We need the anticlockwise propeller for a 34 g drone with four rotors, 400,000 a year. It goes on a 0.8 mm motor shaft that stands 4.5 mm out of the motor's face, past a 2.2 mm bush 0.5 mm high and through a 3.5 mm hole in a cap whose top is 1.2 mm above that face; neighbouring axes are 43 mm apart and the nearest cage post is 21.5 mm from the axis. It must give 0.095 N at about 30,500 rpm, run up to 37,000 rpm on 0.53 mN·m, and survive hitting hands and furniture.

The 43 mm pitch sets the diameter: 39 mm leaves 4 mm between neighbouring discs. Two blades are injection moulded with the hub in PP, which bends on impact and springs back. The gate is on the hub's axis, so both blades fill alike and balance.

The bore is 0.75 mm, a press fit on the shaft, and 3.6 mm deep. That puts the hub's lower face 0.9 mm above the motor, clear of the bush. The hub's tail tapers to 2.3 mm where it dips into the cap's hole.

Blade angle falls from 28° at the root to 10° at the tip, as the blade's speed rises. Seen from above, the blade is widest, 5.6 mm, at 10 mm radius. Measured along the axis, most of the blade is 0.8 mm thick at mid-chord and 0.45 mm at the edges. At 37,000 rpm one blade pulls 0.046 g × (3,875 rad/s)² × 11 mm = 7.6 N, about 4 MPa on its 2 mm² root.

The part in build123d (millimetres):

```python
"""Propeller CCW. Z points up from the hub's lower face, 0.9 above the motor's front face; only MOTOR_Z and PROP_Z are heights over the drone's feet."""

from math import radians, tan
from build123d import *

DRAFT = 1
MOTOR_Z = 22.6  # front face
SHAFT_L = 4.5
LEAD_IN = 0.3
PROP_Z = 23.5
PROP_HUB_D, PROP_NECK_D, PROP_HUB_H = 3.8, 3.3, 5.9
PROP_BAND = (2.2, 4.4)
PROP_BORE_D = 0.75
BLADE = [(1, 2.4, 28, 3.3), (3, 2.9, 28, 3.3), (6.3, 4.6, 24, 3.4), (10, 5.6, 19, 3.7), (13.7, 5.4, 14, 4), (17, 4.2, 11, 4.3), (18.7, 2.8, 10, 4.45), (19.5, 1.2, 10, 4.5)]  # radius, chord, angle, height
BLADE_T, BLADE_EDGE, BLADE_CAMBER = 0.8, 0.45, 0.1  # the thinnest that PP fills


def lean(height, angle=DRAFT):
    return height * tan(radians(angle))


def turned(*points):
    """A solid of revolution about Z through (radius, height) points."""
    with BuildPart() as solid:
        with BuildSketch(Plane.XZ):
            Polygon(*points, align=None)
        revolve(axis=Axis.Z)
    return solid.part


def pilot_hole(z, d, depth, x=0, lead_in=LEAD_IN):
    """A cored hole with a lead-in, from the face at z; depth is negative downward."""
    return Pos(x, 0) * turned((0, z), (d / 2 + lead_in, z), (d / 2, z + (lead_in if depth > 0 else -lead_in)), (d / 2, z + depth), (0, z + depth))


def blade_section(radius, chord, angle, height):
    rise, land = lean(chord / 2, angle), BLADE_EDGE / 2
    thick = min(BLADE_T / 2, land + chord / 12)
    camber = BLADE_CAMBER * chord / 4
    with BuildSketch(Plane.YZ.offset(radius)) as section:
        with BuildLine():
            for way in (1, -1):
                ThreePointArc((-chord / 2, height - rise + way * land), (0, height + camber + way * (thick + 0.01)), (chord / 2, height + rise + way * land))
                Line((way * chord / 2, height + way * rise - land), (way * chord / 2, height + way * rise + land))
        make_face()
    return section.sketch


with BuildPart() as blade:
    loft([blade_section(*row) for row in BLADE])
with BuildPart() as propeller:
    add(turned((0, 0), (PROP_NECK_D / 2 - 0.5, 0), (PROP_NECK_D / 2, 0.6), (PROP_NECK_D / 2 + lean(2), PROP_BAND[0] - 0.3), (PROP_HUB_D / 2, PROP_BAND[0]), (PROP_HUB_D / 2, PROP_BAND[1]),
               (PROP_HUB_D / 2 - lean(2, 2), PROP_HUB_H), (0, PROP_HUB_H)))
    fillet(propeller.edges().sort_by(Axis.Z)[-1], 0.9)
    add([blade.part, Rot(0, 0, 180) * blade.part])
    add(pilot_hole(0, PROP_BORE_D, MOTOR_Z + SHAFT_L - PROP_Z), mode=Mode.SUBTRACT)

result = propeller.part
```
